The large stop button on a mower's cover must work wherever a hand lands on it. This part guides the button, keeps it from coming off and passes its movement to a switch inside.

Heights are from the underside of the cover's guide boss:
- Two plastic bushes, bore 6.05 mm, at 0.85 to 10.85 and 44 to 54.
- An O-ring, 6 x 1 mm, in a recess 8.3 mm across at the boss's lower face, which is 12.2 mm across.
- Button: at rest its hub's lower face is at 57.5; a blind hole of 4.9 mm goes 8 mm up from there. A spring pushes the button upward.
- Switch plunger: 5 mm across, its top at −2.5 at rest.
- Stroke 3 mm; up to 15 N, 35 mm off the axis.
- Rain reaches the upper end. 20,000 a year.

An off-centre push tilts the button, so the pin must be straight, smooth and well guided. I make it of 304 stainless, cold headed, because it is a plain shank with a head and there is little to cut.

The shank is 5.95 mm, which leaves 0.1 mm in the bushes, and runs 57.5 mm from head to shoulder. The head is 10 mm across: it covers the O-ring's recess and stops on the boss, so the spring can't throw the button off. Its 2.5 mm thickness brings it exactly to the switch plunger.

Above the shoulder a 5 mm tip, 7.5 mm long, is pressed into the button's 4.9 mm hole. A rolled knurl keeps it there, and the shoulder sets the depth. The worst push bends the tip with 15 × 35 = 525 N mm, or 525 / 12.3 = 43 MPa, which 304 carries easily.

The model, in CadQuery:

```python
"""Stop pin.  Its head keeps the button in and presses the switch; the knurled tip is pressed into the button."""

import cadquery as cq

STOP_GUIDE, STOP_BOSS, STOP_TIP, STOP_SHANK = (144, 198), 201.5, 7.5, 5.95


def stop_pin_profile():
    r, shoulder = STOP_SHANK / 2, STOP_BOSS - STOP_GUIDE[0]
    return [(0, -2.5), (4.6, -2.5), (5, -2.1), (5, 0), (r, 0), (r, shoulder), (2.5, shoulder), (2.5, shoulder + STOP_TIP - 0.5), (2, shoulder + STOP_TIP), (0, shoulder + STOP_TIP)]


# A polygon of (radius, z) revolved about an upright axis.
result = cq.Workplane("XZ").polyline(stop_pin_profile()).close().revolve(360, (0, 0), (0, 1))
```
